A sprung drive axle swings on two pivots above the base plate of an indoor robot. Design the fixed half of a pivot; we build 60 a year.

The pivot axis is the datum. The plate's top lies 17 mm below it. The plate is 6 mm steel and has a slot of 20.3 × 8.3 mm right under the axis, the long side across the axis. A shoulder screw with a 10 × 10 mm shoulder and an M8 thread 13 mm long comes in from outside and is tightened against this part. The swinging arm turns on that shoulder through 6 degrees.

A hard push against the robot's side puts about 200 N on the shoulder, in any direction across the axis, roughly 4 mm from the face that the screw seats on. It also thrusts the arm along the axis against that face of one pivot, with about 200 N, which is all that the wheels' grip on the floor passes on. Both pivots must end up in line.

This is a short bracket with one thread and a foot in a slot, so a flat laser-cut piece of 8 mm S235 does it without a bend. The thickness fills the 8.3 mm slot with 0.3 mm to spare and gives the M8 screw one diameter of thread.

The head is a 12 mm radius round the thread, which leaves 8 mm of steel about it. From there the sides widen to a 36 mm foot on the plate. The 200 N across the axis act 8 mm off its middle, which makes 1.6 N m, and the 200 N along the axis act 17 mm above the plate, which makes 3.4 N m. Together that is 5 N m across a section of 36 × 8 mm, or about 13 MPa, so the foot's length serves the weld more than the strength.

A tab 20 mm wide and 5 mm deep drops into the slot and sets the position. It stops 1 mm short of the plate's underside. For welding, a bar through both threads keeps the two pivots in line. The lug is coated together with the plate, with the thread and the screw's seat masked.

The model, in OpenSCAD:

```openscad
// Pivot lug. From the pivot, whose axis is z; y is up. Its tab is welded into the base plate.

$fn = 96;

RIM_TOP = 65;
PLATE_T = 6;
PLATE_TOP = RIM_TOP + PLATE_T;
PIVOT_Z = 88;
PIVOT_R = 12;
LUG_T = 8;
LUG_FOOT = 36;
LUG_TAB = 20;

foot = PLATE_TOP - PIVOT_Z;

linear_extrude(LUG_T)
    difference() {
        union() {
            circle(PIVOT_R);
            polygon([[-LUG_FOOT / 2, foot], [LUG_FOOT / 2, foot], [PIVOT_R, 0], [-PIVOT_R, 0]]);
            translate([-LUG_TAB / 2, foot - (PLATE_T - 1)])
                square([LUG_TAB, PLATE_T]);
        }
        circle(4);
    }
```
